- Anchors the outer sheath of a clutch cable on a tiller's steel gear case.
- Base: a flat flange of 3 mm steel. The cable runs parallel to it, with its centre line 21.9 mm above the surface.
- The sheath ends in an M6 threaded adjuster with a nut on each side of the bracket (10 mm across flats).
- A 16 mm return spring round the cable pushes on the bracket from the side away from the sheath.
- The hand lever puts up to 170 N on the sheath, along the cable, thousands of times.
- Outdoors; it must stay put for the machine's life.
- One each, 6,000 a year.

An angle does this with one bend: a foot on the flange and an upright across the cable. The 6.6 mm hole is 21.9 mm above the surface, so the adjuster lies in line with the wire, and it leaves room to slip the M6 thread through.

The strip is 22 mm wide, which covers the 16 mm spring and the nuts. At the foot, 170 N × 21.9 mm = 3.7 Nm bends a section of 22 × 4 mm, or 59 mm³. That is 63 MPa, low enough for repeated pulls in S235.

The bracket never has to come off, since the adjuster does the setting. It is therefore welded to the flange, with no bolts to work loose. The foot runs 22 mm along the flange beyond the bend, for the weld. The inner bend radius is 4 mm, equal to the thickness, and the outer corners are rounded. It is blanked and bent, and coated together with the case.

The model, in CadQuery:

```python
"""Cable bracket. An angle on the case's flange, for the cable's adjuster; x runs along the flange toward the sheath, and z up from its surface."""

from math import atan2, cos, degrees, dist, radians, sin
import cadquery as cq


def polar(p, r, angle):
    return p[0] + r * cos(radians(angle)), p[1] + r * sin(radians(angle))


def heading(p, q):
    return degrees(atan2(q[1] - p[1], q[0] - p[0]))


PEAK = (200, 461)
SLOPE = 23
IDLER_PIVOT = (-105, 288)
CABLE_ARM = 62
TAB_W = 22
CABLE_END = polar(IDLER_PIVOT, CABLE_ARM, SLOPE + 90)
CABLE_H = dist(PEAK, CABLE_END) * sin(radians(heading(PEAK, CABLE_END) - SLOPE))
ARM_T = 4

half = TAB_W / 2
top = CABLE_H + half

hole = cq.Workplane("YZ", origin=(0, 0, CABLE_H)).circle(6.6 / 2).extrude(ARM_T)

result = (
    cq.Workplane("XZ")
    .polyline([(0, 0), (30, 0), (30, ARM_T), (ARM_T, ARM_T), (ARM_T, top), (0, top)])
    .close()
    .extrude(half, both=True)
    # the bend, inside and outside
    .edges(cq.selectors.NearestToPointSelector((ARM_T, 0, ARM_T)))
    .fillet(ARM_T)
    .edges("|Y and <X and <Z")
    .fillet(2 * ARM_T)
    # the corners of both legs
    .edges("(|Z and >X) or (|X and >Z)")
    .fillet(5)
    .cut(hole)
)
```
